- The pivot, at a robot's elbow, of a rocker that joins two levelling rods.
- Datum: the floor of its seat in the aluminium arm; distances count outward.
- Seat: 70 mm bore, 12 deep, with an M16 thread 43 deep in its floor. The pin is held from the front.
- Two tapered roller bearings 35 x 72 x 28, at 20 to 48 and 69 to 97 mm. A self-locking slotted nut M35 x 1.5, 9 wide, sets their preload; it needs no keyway.
- A shaft seal for 45 mm runs from 13 to 20 mm.
- A cap leaves room to about 114 mm.
- Loads in an emergency stop (estimate): 11 kN from one rod, 21 mm behind the datum, and 7 kN from the other, 78 mm in front.
- 200 a year.

The pin overhangs, so its worst section is where the 35 mm journal meets the collar, 20 mm out. There the rods give 11 x 0.041 + 7 x 0.058 = 0.86 kN m at most. With a 17.5 mm bore the section modulus is 3,950 mm³, so the stress is about 220 MPa. Quenched and tempered 42CrMo4 has ample margin against bending. But in a sharp inside corner there, the rods' changing loads could start a crack. So that corner has a radius of 1 mm, which the bearing's own 1.5 mm corner clears.

A 70 mm foot, 12 thick, centres the pin in the arm and spreads the clamping force over the aluminium. Next comes a 45 mm collar, which is the seal's track and the shoulder for the first bearing. The journal runs straight through both bearings to a thread on its last 15 mm.

One M16 screw through the middle holds the pin. Its head sinks 16 mm into a 26 mm counterbore, so it is flush under the cap and the nut can be set with the screw already tight. The pin is 108 mm long, 2 beyond the nut. It is turned from bar; the seats are ground.

The part in OpenSCAD (millimetres):

```openscad
// Rocker pin.

$fn = 96;

EDGE = 0.5;  // chamfer of the proud corners
CLEAR = 17.5;  // for an M16 screw
SLIP = 0.06;  // off a pin that slides into its seat
JOURNAL = 35;
COLLAR = 45;
TAPER_W = 28;
SPACER_W = 8;
PIN_FOOT = 70;  // of the rocker's pin
PIN_FOOT_H = 12;
NUT_W = 9;
CAP_SPIGOT = 17;
CONE_FRONT = 198;
ROCKER_FRONT = 300;
ROCKER_PIN_FOOT = CONE_FRONT - PIN_FOOT_H;
ROCKER_NUT = ROCKER_FRONT - CAP_SPIGOT;
ROCKER_PIN_L = ROCKER_NUT + NUT_W + 2 - ROCKER_PIN_FOOT;
HEAD = 26;  // counterbore for the screw's head
HEAD_H = 16;
ROCKER_PIN_CORNER = 1;  // radius where journal meets collar; the bearing's own corner is 1.5

foot_r = (PIN_FOOT - SLIP) / 2;
collar_r = COLLAR / 2;
collar_top = PIN_FOOT_H + SPACER_W;
journal_r = JOURNAL / 2;
bore_r = CLEAR / 2;
head_r = HEAD / 2;
head_floor = ROCKER_PIN_L - HEAD_H;

// Half the section of the pin: x is the radius, y the height.
module section() {
    polygon(concat(
        // foot
        [
            [foot_r - EDGE, 0],
            [foot_r, EDGE],
            [foot_r, PIN_FOOT_H - EDGE],
            [foot_r - EDGE, PIN_FOOT_H]
        ],
        // collar
        [
            [collar_r, PIN_FOOT_H],
            [collar_r, collar_top - EDGE],
            [collar_r - EDGE, collar_top]
        ],
        // journal, from its filleted corner up
        [
            for (a = [0 : 7.5 : 90])
                [journal_r + ROCKER_PIN_CORNER * (1 - sin(a)),
                 collar_top + ROCKER_PIN_CORNER * (1 - cos(a))]
        ],
        [
            [journal_r, ROCKER_PIN_L - EDGE],
            [journal_r - EDGE, ROCKER_PIN_L]
        ],
        // counterbore and bore, from the top down
        [
            [head_r + EDGE, ROCKER_PIN_L],
            [head_r, ROCKER_PIN_L - EDGE],
            [head_r, head_floor],
            [bore_r + EDGE, head_floor],
            [bore_r, head_floor - EDGE],
            [bore_r, EDGE],
            [bore_r + EDGE, 0]
        ]
    ));
}

rotate_extrude() section();
```
